- Covers a hand hole in a robot's hollow forearm, behind which the wrist's cables are plugged. It comes off only for service.
- Datum: the centre of the hole, x along the arm.
- The hole is 230 × 70 mm with 16 mm corners, in a flat milled seat of about 262 × 102 mm.
- The seat has fourteen M5 threads: x = ±123, ±73.8 and ±24.6 at y = ±43, and x = ±123 at y = 0.
- A soft flat gasket lies between and pushes back with an estimated 10 N per mm along its 16 mm band.
- The forearm rolls, so water and dust come from every side; IP67 is wanted.
- Need: 400 a year.

What matters here is that the cover stays flat between its screws, or the gasket leaks there. The longest gap is 49 mm. Taking the 16 mm band as a beam held at both screws, 3 mm of steel bows by about 10 × 49⁴ / (384 × 210,000 × 36) = 0.02 mm, which a soft gasket easily follows.

So it is a flat plate, 262 × 102 × 3 mm, as large as the seat, to cover the whole gasket. The corners are rounded to 12 mm so they do not catch a sleeve or a cable. The fourteen holes are 5.5 mm, which takes up the small errors between the laser and the milled threads.

Mild steel is enough, as there is no other load. The plate is laser-cut in one go, tumbled so that no burr cuts the gasket, and painted against rust.

The part in CadQuery (millimetres):

```python
"""Hatch."""

import cadquery as cq

PASS = {3: 3.4, 4: 4.5, 5: 5.5, 6: 6.6, 8: 9, 10: 11, 12: 13.5, 16: 17.5, 20: 22, 24: 26}  # ISO 273 medium
SHEET = 3
HATCH = (262, 102)


def border(w, h, along, up):
    """Evenly spaced spots round a rectangle, with so many gaps along it and up it."""
    return [(round(w * (i / along - 0.5), 1), round(h * (k / up - 0.5), 1)) for k in range(up + 1) for i in range(along + 1) if i in (0, along) or k in (0, up)]


HATCH_HOLES = border(HATCH[0] - 16, HATCH[1] - 16, 5, 2)

cover = (
    cq.Workplane("XY")
    .box(*HATCH, SHEET, centered=(True, True, False))
    .edges("|Z")
    .fillet(12)
    .faces(">Z")
    .workplane(origin=(0, 0, 0))
    .pushPoints(HATCH_HOLES)
    .hole(PASS[5])
)

result = cover
```
